- Intermediate shaft between two belt stages of a cable slitter, turning at 402 rpm all day.
- Datum: midway between its two bearings.
- Bearings: pillow blocks with 25 mm bore. Their inner rings lie 140 to 188 mm out on each side, with the balls at 170 mm, and grip the shaft with set screws.
- Right pulley: 22 mm bore, hub from 193 to 251 mm, belt plane at 221 mm. The shaft must stop it moving inward.
- Left pulley: 22 mm bore, hub from 229 to 273 mm, belt plane at 259 mm. It is held along the shaft by its own screw.
- Both hubs have keyways for 6 × 6 mm keys, 32 mm long.
- Estimated belt loads: 1650 N left, 750 N right.
- Torque: up to 68 N m for half a second in a jam, before the belts slip.
- Open to copper chips in an unheated shed.
- Yearly need: 300.

Bright C45 bar of 25 mm fits the bearings as bought, so the 386 mm between the shoulders stays unmachined. Only the two ends are turned, to 22 mm for the pulleys, and keyed.

The left shoulder is the critical section. The belt pulls 66 mm outside it: 1650 × 66 = 109 N m, or about 104 MPa of bending in 22 mm, reversed at every turn. It therefore has a 1 mm fillet. The left hub ends 36 mm short of the shoulder, so nothing fouls the fillet. This place still needs a fatigue test.

The right shoulder, at 193 mm, locates its pulley and stays sharp so that the hub can seat. The moment there is only 750 × 28 = 21 N m, about 20 MPa.

In a jam the keys carry 68 N m / 11 mm = 6.2 kN. On about 26 × 2.7 mm of keyway wall that is 88 MPa, which C45 takes unhardened. Centre holes in both ends support the bar for turning.

The part in FreeCAD (millimetres):

```python
"""Countershaft."""

import math
import FreeCAD as App
import Part
from FreeCAD import Vector

FIT = 0.03
EDGE = 0.5  # chamfer at the right shoulder
CENTRE_D = 6
COUNTER_D, COUNTER_END_D, COUNTER_SHOULDER, COUNTER_KEY = 25, 22, 193, 32
COUNTER_FILLET, COUNTER_EDGE = 1, 0.3  # at the left shoulder, which the head belt bends
RIM = 28
MOTOR_BELT_X, HEAD_BELT_X = 221, -259
LARGE_HUB = (48, COUNTER_SHOULDER - MOTOR_BELT_X, 30)
SMALL_HUB = (48, -RIM / 2, 30)
LARGE_KEY_X, SMALL_KEY_X = MOTOR_BELT_X + 11, HEAD_BELT_X + 11
COUNTER_START = HEAD_BELT_X + SMALL_HUB[1]
COUNTER_END = MOTOR_BELT_X + LARGE_HUB[2]
KEYS = {22: (6, 6, 3.5, 2.8), 25: (8, 7, 4, 3.3), 28: (8, 7, 4, 3.3), 40: (12, 8, 5, 3.3)}
PZ = Vector(0, 0, 1)
NZ = Vector(0, 0, -1)


def tan(degrees):
    return math.tan(math.radians(degrees))


def countersink(d, angle, face, point):
    """A conical centre that opens towards face."""
    return Part.makeCone(d / 2, 0, d / 2 / tan(angle / 2), point, -face)


def keyseat(d, length, at):
    """A closed DIN 6885 keyway on the +x side of a shaft along z."""
    width, _, depth, _ = KEYS[d]
    x, r = d / 2 - depth, width / 2
    low, high = at - length / 2 + r, at + length / 2 - r
    slot = Part.Wire([
        Part.LineSegment(Vector(x, r, low), Vector(x, r, high)).toShape(),
        Part.Arc(Vector(x, r, high), Vector(x, 0, high + r), Vector(x, -r, high)).toShape(),
        Part.LineSegment(Vector(x, -r, high), Vector(x, -r, low)).toShape(),
        Part.Arc(Vector(x, -r, low), Vector(x, 0, low - r), Vector(x, r, low)).toShape(),
    ])
    return Part.Face(slot).extrude(Vector(depth, 0, 0))


def profile(*points):
    """Edges through (radius, z) points."""
    return Part.makePolygon([Vector(r, 0, z) for r, z in points]).Edges


# Half section of the shaft
edge = 1  # chamfer on the ends
end_r = (COUNTER_END_D - FIT) / 2
middle_r = (COUNTER_D - 0.02) / 2  # bright bar, h9
fillet_r = end_r + COUNTER_FILLET
fillet_z = -COUNTER_SHOULDER - COUNTER_FILLET
diagonal = COUNTER_FILLET * math.sqrt(0.5)

left = profile(
    (0, COUNTER_START),
    (end_r - edge, COUNTER_START),
    (end_r, COUNTER_START + edge),
    (end_r, fillet_z),
)
root = Part.Arc(
    Vector(end_r, 0, fillet_z),
    Vector(fillet_r - diagonal, 0, fillet_z + diagonal),
    Vector(fillet_r, 0, -COUNTER_SHOULDER),
).toShape()
right = profile(
    (fillet_r, -COUNTER_SHOULDER),
    (middle_r - COUNTER_EDGE, -COUNTER_SHOULDER),
    (middle_r, -COUNTER_SHOULDER + COUNTER_EDGE),
    (middle_r, COUNTER_SHOULDER - EDGE),
    (middle_r - EDGE, COUNTER_SHOULDER),
    (end_r, COUNTER_SHOULDER),
    (end_r, COUNTER_END - edge),
    (end_r - edge, COUNTER_END),
    (0, COUNTER_END),
    (0, COUNTER_START),
)
section = Part.Face(Part.Wire(left + [root] + right))

shaft = section.revolve(Vector(0, 0, 0), NZ, 360)
shaft = shaft.cut(keyseat(COUNTER_END_D, COUNTER_KEY, SMALL_KEY_X))
shaft = shaft.cut(keyseat(COUNTER_END_D, COUNTER_KEY, LARGE_KEY_X))
shaft = shaft.cut(countersink(CENTRE_D, 60, NZ, Vector(0, 0, COUNTER_START)))
shaft = shaft.cut(countersink(CENTRE_D, 60, PZ, Vector(0, 0, COUNTER_END)))

result = shaft
Part.show(result)
```
